This part roofs the body and arms of a small quadcopter and clamps its four rotor pods; 100,000 are needed a year. It closes on a lower shell at a level seam, the datum for heights: a body from 26.8 mm behind the craft's centre to 28 mm ahead, at most 25.6 mm wide, with 11 mm arms at 40° to the nose, toward rotor axes on an 85 mm square. The arms' roots widen and meet at the waist, 36 mm across, round a 31 mm wide circuit board. Inboard from each axis, the pod ends at 13 mm, with a flat tongue just under the seam, and pushes inward with 4.8 N in a crash; 1.6 mm screw holes come up at 15.4 mm and 39.5 mm, the second in a 3.5 mm cup 0.6 mm deep. Between them a lamp, 3.05 mm high, must be held down. The circuit board's plugs reach 5.2 mm and need air, a 6.4 mm wide tail socket reaches 2.8 mm, and propellers sweep from 16.5 mm up.

The roof must close over boards and leads, hold the pods and stay under the blades. ABS, moulded and parted at the seam, gives body and arms in one piece with no slides, because all sides lean inward going up.

Walls are 1 mm. The canopy peaks 13.6 mm above the seam, about 3 mm below the blades. Each arm's end wall faces its pod and takes the crash push, so the screws don't.

Each arm has two 3.3 mm bosses with 1.1 mm pilots. The outer one ends at the seam and presses on the pod's tongue. The inner one reaches 0.6 mm lower into its cup, which locates the shells. A thin rib between them stops 0.12 mm above the lamp.

Thirty holes of about 1 mm in a sunk panel let the board's heat out. The canopy is thicker beneath, so 1 mm remains there. The tail is notched for the socket. Fins, cheek slits and the rear arms' slots complete the shape.

The part in build123d (millimetres):

```python
"""Upper shell. The nose points along +x; z = 0 lies 29 mm below the seam."""

import math
from bisect import bisect
from functools import cache
from itertools import accumulate
from build123d import *

ROTOR = 42.5  # the rotors stand on an 85 mm square
ARM_ANGLE = 40
SEAM = 29.0  # where the two shells meet
WALL = 1.0
CORNERS = {"front left": (1, 1), "front right": (1, -1), "rear right": (-1, -1), "rear left": (-1, 1)}
HULL = [(-26.8, 11.6, 18.1, 36.6, 3.0, 4.5), (-16, 12.1, 18.1, 37.9, 2.8, 4.5), (-6, 12.6, 18.1, 39.0, 2.6, 4.5), (3, 12.8, 18.1, 39.4, 2.6, 4.5),
        (12, 12.3, 18.1, 38.9, 3.0, 4.5), (28, 11.6, 18.2, 36.4, 3.3, 4.5)]
HULL_ENDS = dict(start=4, end=7.5)
COCKPIT = [(-20, 3.4, 36.6), (-13, 6.0, 39.4), (-6, 8.8, 41.5), (2, 10.6, 42.6), (10, 10.6, 42.0), (16, 10.0, 40.3), (24.4, 9.0, 38.6)]  # x, half width, top
COCKPIT_FOOT = 33.0
FIN = [(-24.8, 8.9, 32.0), (-23.7, 8.7, 37.7), (-17, 8.6, 37.7), (-6, 8.2, 37.2)]  # x, y and z of the crest
GRILLE = dict(x=10.6, rows=(1, 2, 3, 6, 7, 6, 5), pitch=1.7, step=1.45, hole=0.9, recess=0.3)
GRILLE_PANEL = [(8.6, 0), (14.2, 5.9), (18.4, 6.6), (20.9, 4.2)]
EYE = ((20.9, 9.9), (24.1, 7.6), 34.4)  # the slit on each cheek: its ends and its height
ARM = [(-57, -9.8, 14.6, 22.4, 39.9), (-53, -9.8, 11.4, 22.5, 39.6), (-48.5, -9.8, 8.5, 23.1, 38.5), (-44, -9.6, 7.0, 24.0, 36.9), (-40, -8.6, 6.3, 24.7, 35.7),
       (-35, -6.5, 5.8, 25.4, 34.7), (-30, -5.6, 5.5, 25.8, 34.2), (-25, -5.4, 5.4, 25.9, 33.9), (-19, -5.6, 5.6, 25.9, 33.7), (-13, -6.2, 6.2, 25.9, 33.8)]
ARM_END = [(-13, -6.2, 6.2, 25.9, 33.8), (-9, -7.0, 7.0, 25.9, 33.3), (-4, -8.2, 8.2, 26.0, 31.2)]
ARM_FULL = (2.4, 3.2)
BLEND = [(0, 2.6), (12, 2.6), (24, 2.7), (36, 2.8), (48, 2.6), (60, 2.0), (72, 1.2), (82, 0.3)]  # arm into body: angle round the arm's root from the seam, radius
ARM_ROOT_X = 12.0  # where an arm enters the body
ARM_SLOT = dict(x0=-36.6, x1=-31.8, y=1.15, wide=1.0)  # two on each rear arm
TIP_SCREW, ROOT_SCREW = -15.4, -39.5
PILOT = 1.1
BOSS = 3.3
TIP_SEAT = 24.8
ROOT_SEAT = 27.3
BAY_TOP = 28.6
BOARD_Z = 31.8
BATTERY_SOCKET = dict(mouth=HULL[0][0], long=9.0, wide=6.4, high=BOARD_Z - BAY_TOP, deep=4.0, grip=7.5, pitch=2.6)  # BT2.0, its mouth in the tail
LAMP = dict(x0=-28.6, x1=-19.8, wide=3.8, bottom=25.7, seat=27.2, led=-26.4, axis=30.15)


def lean(degrees):
    return math.tan(math.radians(degrees))


def polar(angle, radius, z=0.0):
    return Vector(radius * math.cos(math.radians(angle)), radius * math.sin(math.radians(angle)), z)


def pod(corner):
    """Where a pod stands: on its rotor axis, x outward along the arm."""
    sx, sy = CORNERS[corner]
    along = polar(ARM_ANGLE, 1)
    return Location((sx * ROTOR, sy * ROTOR, 0), (0, 0, math.degrees(math.atan2(sy * along.Y, sx * along.X))))


def on_arms(*shapes, corners=CORNERS):
    return [pod(c) * s for c in corners for s in shapes]


def pin(d, z0, z1, at=(0, 0), draft=0.7):
    """A boss or core pin, d across at z0, that narrows toward z1 (or widens, with a negative draft)."""
    plane, long = Plane((*at, z0), x_dir=(1, 0, 0), z_dir=(0, 0, z1 - z0)), abs(z1 - z0)
    return Solid.make_cone(d / 2, d / 2 - long * lean(draft), long, plane) if draft else Solid.make_cylinder(d / 2, long, plane)


def frame(x0, x1, y0, y1, z, r=0.0):
    """A level rectangle with round corners."""
    wire = Wire.make_polygon([(x0, y0, z), (x1, y0, z), (x1, y1, z), (x0, y1, z)])
    return wire.fillet_2d(r, wire.vertices()) if r else wire


def pad(x0, x1, y0, y1, z0, z1, r=0.0, draft=1.0):
    """A rib, pad or pocket with these sizes at z0, that narrows toward z1 (or widens, with a negative draft)."""
    (x0, x1), (y0, y1), less = sorted((x0, x1)), sorted((y0, y1)), abs(z1 - z0) * lean(draft)
    if not draft:
        return Solid.extrude(Face(frame(x0, x1, y0, y1, z0, r)), (0, 0, z1 - z0))
    return Solid.make_loft([frame(x0, x1, y0, y1, z0, r), frame(x0 + less, x1 - less, y0 + less, y1 - less, z1, r and max(r - less, 0.1))], ruled=True)


def section(x, y0, y1, top, n, foot, slope):
    """Half an outline across x, standing on the level foot: n = 2 is an ellipse, 5 nearly square. It leans in by slope."""
    y, half, high = (y0 + y1) / 2, (y1 - y0) / 2, top - foot
    tilt = min(slope * abs(high), 0.6 * half)
    turns = [k * math.pi / 400 for k in range(401)]
    rise = [abs(math.sin(t)) ** (2 / n) if 0 < k < 400 else 0 for k, t in enumerate(turns)]
    fine = [Vector(x, y + (half - tilt * r) * math.copysign(abs(math.cos(t)) ** (2 / n), math.cos(t)), foot + high * r) for t, r in zip(turns, rise)]
    run = [0, *accumulate((b - a).length for a, b in zip(fine, fine[1:]))]
    spots = [(bisect(run, s := run[-1] * k / 12) - 1, s) for k in range(1, 12)]
    points = [fine[0], *(fine[i] + (fine[i + 1] - fine[i]) * ((s - run[i]) / (run[i + 1] - run[i])) for i, s in spots), fine[-1]]
    ways = [Vector(0, -tilt, way * high).normalized() * (run[-1] / 12) for way in (1, -1)]
    return Wire([Edge.make_spline(points, ways, parameters=list(range(13)), scale=False), Edge.make_line((x, y0, foot), (x, y1, foot))])


def even(rows, count):
    """Rows at even steps, on curves that pass through the given ones and never overshoot them."""
    steps = [math.hypot(b[0] - a[0], max(abs(v - u) for u, v in zip(a[1:4], b[1:4]))) for a, b in zip(rows, rows[1:])]
    rates = [[(v - u) / h for u, v in zip(a, b)] for a, b, h in zip(rows, rows[1:], steps)]
    slopes = [rates[0], *([2 * p * q / (p + q) if p * q > 0 else 0 for p, q in zip(a, b)] for a, b in zip(rates, rates[1:])), rates[-1]]
    out = []
    for i in range(count):
        s, k = i * sum(steps) / (count - 1), 0
        while k < len(steps) - 1 and s > steps[k]:
            s, k = s - steps[k], k + 1
        t, h = s / steps[k], steps[k]
        out.append([(1 + 2 * t) * (1 - t) ** 2 * a + t * (1 - t) ** 2 * h * p + t * t * (3 - 2 * t) * b + t * t * (t - 1) * h * q for a, b, p, q in zip(rows[k], rows[k + 1], slopes[k], slopes[k + 1])])
    return out


def dome(row, depth, foot):
    """Rows that close an end over depth."""
    x, y0, y1, top, n = row
    return [(x + depth * (1 - math.sqrt(1 - f * f)), y0 * f, y1 * f, foot + (top - foot) * f, n) for f in (0.2, 0.3, 0.4, 0.5, 0.6, 0.7, 0.8, 0.87, 0.93, 0.97, 0.99, 1)]


def sculpt(rows, foot=SEAM, wall=0.0, start=0, end=0, count=20, past=0.5):
    """Half a smooth body along x through rows of x, y0, y1, top, n; start and end are the depths of round ends. With wall: the room inside it, which reaches past the foot."""
    side = math.copysign(1, rows[0][3] - foot)
    near = lambda rs: [(rs[max(k - 1, 0)], rs[min(k + 1, len(rs) - 1)]) for k in range(len(rs))]
    rows = [(r[0], *(r[i] + way * wall * math.hypot(1, (b[i] - a[i]) / (b[0] - a[0])) for i, way in ((1, 1), (2, -1), (3, -side))), r[4]) for r, (a, b) in zip(rows, near(rows))]
    if start:
        rows = dome((rows[0][0] + wall, *rows[0][1:]), start - wall, foot) + rows[1:]
    if end:
        rows = rows[:-1] + dome((rows[-1][0] - wall, *rows[-1][1:]), wall - end, foot)[::-1]
    rows = even(rows, count)
    steep = [min(math.hypot(1, max(abs(b[1] - a[1]), abs(b[2] - a[2])) / (b[0] - a[0])), 4) for a, b in near(rows)]
    return Solid.make_loft([section(*r, foot - side * past * bool(wall), lean(1.5) * s) for r, s in zip(rows, steep)])


def hull(side, wall=0.0):
    return sculpt([(x, -w, w, *((top, above) if side > 0 else (bottom, below))) for x, w, bottom, top, above, below in HULL], wall=wall, count=30, **HULL_ENDS)


def cockpit(wall=0.0):
    return sculpt([(x, -w, w, top, 2.4) for x, w, top in COCKPIT], COCKPIT_FOOT, wall, end=6, count=22)


def arm(rows, side, wall=0.0, count=15):
    return sculpt([(x, y0, y1, top if side > 0 else bottom, ARM_FULL[side < 0]) for x, y0, y1, bottom, top in rows], wall=wall, count=count, past=0.4)


def tip_cut(x, way):
    """All that lies beyond x along the arm, behind a face that leans for draft."""
    return pad(x, x + way * 20, -15, 15, SEAM - 1, SEAM + 12, draft=-0.6)


def cross(one):
    """The front left arm, cut off at the waist and mirrored into all four."""
    front = (pod("front left") * one) & pad(0, 80, 2, 80, 0, 60, draft=0)
    left = front.fuse(front.mirror(Plane.YZ)).clean()
    return [left, left.mirror(Plane.XZ)]


def both_sides(*shapes):
    return [*shapes, *(s.mirror(Plane.XZ) for s in shapes)]


def blend(body, limb, way, side):
    """The fillet that a rolling ball leaves between the body and a left arm, front (way 1) or rear."""
    faces = [s.faces().filter_by(GeomType.BSPLINE).sort_by(SortBy.AREA)[-1] for s in (body, limb)]
    pivot, ball, cuts = Vector(way * ARM_ROOT_X, 0, SEAM), Vector(way * 24, 16, SEAM), []
    for turn, radius in BLEND:
        across = Vector(0, 0, side).rotate(Axis.Y, -way * side * turn)
        ball -= across * (ball - pivot).dot(across)
        for _ in range(5):
            a, b = (ball - face.closest_points(ball)[0] for face in faces)
            u, v = a.normalized(), b.normalized()
            ball += (v.cross(across) * (radius - a.length) + across.cross(u) * (radius - b.length)) / u.dot(v.cross(across))
        u, v = (Vector(w.X, w.Y, w.Z if turn else 0).normalized() for w in (u, v))
        middle = (u + v).normalized()
        arc, heel = [ball - w * (radius + 0.06) for w in (u, middle, v)], ball - middle * (radius / u.dot(middle) + 2)
        cuts.append(Wire([Edge.make_three_point_arc(*arc), Edge.make_line(arc[2], heel), Edge.make_line(heel, arc[0])]))
    return Solid.make_loft(cuts)


def blends(side):
    front = pod("front left") * arm(ARM, side)
    return both_sides(blend(hull(side), front, 1, side), blend(hull(side), front.mirror(Plane.YZ), -1, side))


def tail_notch(z0, z1):
    """Where the shells close round the battery's socket"""
    b = BATTERY_SOCKET
    return pad(b["mouth"] - 1, b["mouth"] + 2.5, -b["wide"] / 2 - 0.1, b["wide"] / 2 + 0.1, z0, z1, draft=-1)


def fin():
    """A tail fin: a wedge on the hull's shoulder whose crest rises to a point."""
    cut = lambda x, y, z: Wire.make_polygon([(x, y + 0.2 + 0.33 * (z - 30), 30), (x, y + 0.2 + 0.24 * (z - 30), z - 0.4 * (z - 30)), (x, y + 0.2, z), (x, y - 0.25, z), (x, y - 5, z - 0.22 * (z - 30)), (x, y - 5.4, 30)])
    return Solid.make_loft([cut(*row) for row in FIN], ruled=True)


@cache
def upper_skin():
    with BuildPart() as skin:
        add(hull(1))
        add(cockpit())
        add(both_sides(fin()))
        add(cross(arm(ARM + ARM_END[1:2], 1, count=17) - tip_cut(ARM[-1][0], 1)))
        add(blends(1))
    return skin.part


@cache
def upper_room():
    with BuildPart() as room:
        add(hull(1, WALL))
        add(cockpit(WALL + GRILLE["recess"]))
        add(cross(arm(ARM, 1, WALL) - tip_cut(ARM[-1][0] - WALL, 1)))
    return room.part


@cache
def upper_bosses():
    """Two screw bosses in each arm, of which the inner one enters a cup of the lower shell, and a rib between them that holds the lamp down. Inside"""
    low = LAMP["axis"] + 2.02
    rib = pad(ROOT_SCREW, TIP_SCREW, -0.47, 0.47, low, 36, draft=-0.6) & Plane.XZ.location * Solid.extrude(Face(Wire.make_polygon([(-45, 30, -1), (-14, 30, -1), (-14, 33.2, -1), (-26, 33.4, -1), (-35, 34.2, -1), (-45, 36, -1)])), (0, 0, 2))
    return on_arms(rib, pin(BOSS, SEAM, 33.1, (TIP_SCREW, 0), -1.2), pin(BOSS, SEAM - 0.6, 35.0, (ROOT_SCREW, 0), -1.2))


@cache
def upper_pilots():
    return on_arms(pin(PILOT, SEAM - 0.3, TIP_SEAT + 7.6, (TIP_SCREW, 0), 0), pin(PILOT, SEAM - 0.9, ROOT_SEAT + 6.4, (ROOT_SCREW, 0), 0)) + [tail_notch(BOARD_Z + 0.1, SEAM - 0.3)]


@cache
def upper_openings():
    """The grille with its sunk panel, the slits on the cheeks and the slots of the rear arms."""
    g, s = GRILLE, ARM_SLOT
    outline = Wire.make_polygon([(x, y, 36.5) for x, y in GRILLE_PANEL + [(x, -y) for x, y in GRILLE_PANEL[:0:-1]]])
    panel = Solid.extrude(Face(outline.fillet_2d(1.8, outline.vertices())), (0, 0, 8)) - Pos(0, 0, -g["recess"]) * cockpit()
    holes = [pin(g["hole"], 35.2, 44, (g["x"] + i * g["step"], (k - (n - 1) / 2) * g["pitch"]), -0.5) for i, n in enumerate(g["rows"]) for k in range(n)]
    a, b = Vector(*EYE[0], EYE[2]), Vector(*EYE[1], EYE[2] - 0.7)
    eye = Plane(a, x_dir=b - a, z_dir=(b - a).cross(Vector(0, 0, 1)).cross(b - a)).location * pad(-0.6, (b - a).length + 0.9, 0.3, 3, 0, 3, 0.8, -14)
    slots = [pad(s["x0"], s["x1"], y - s["wide"] / 2, y + s["wide"] / 2, 32.5, 37, 0.3, -1) for y in (s["y"], -s["y"])]
    return [panel.fuse(*holes), *both_sides(eye), *on_arms(*slots, corners=("rear right", "rear left"))]


with BuildPart() as shell:
    add(upper_skin())
    add(upper_room(), mode=Mode.SUBTRACT)
    add(upper_bosses())
    add(upper_pilots(), mode=Mode.SUBTRACT)
    add(upper_openings(), mode=Mode.SUBTRACT)

result = shell.part
```
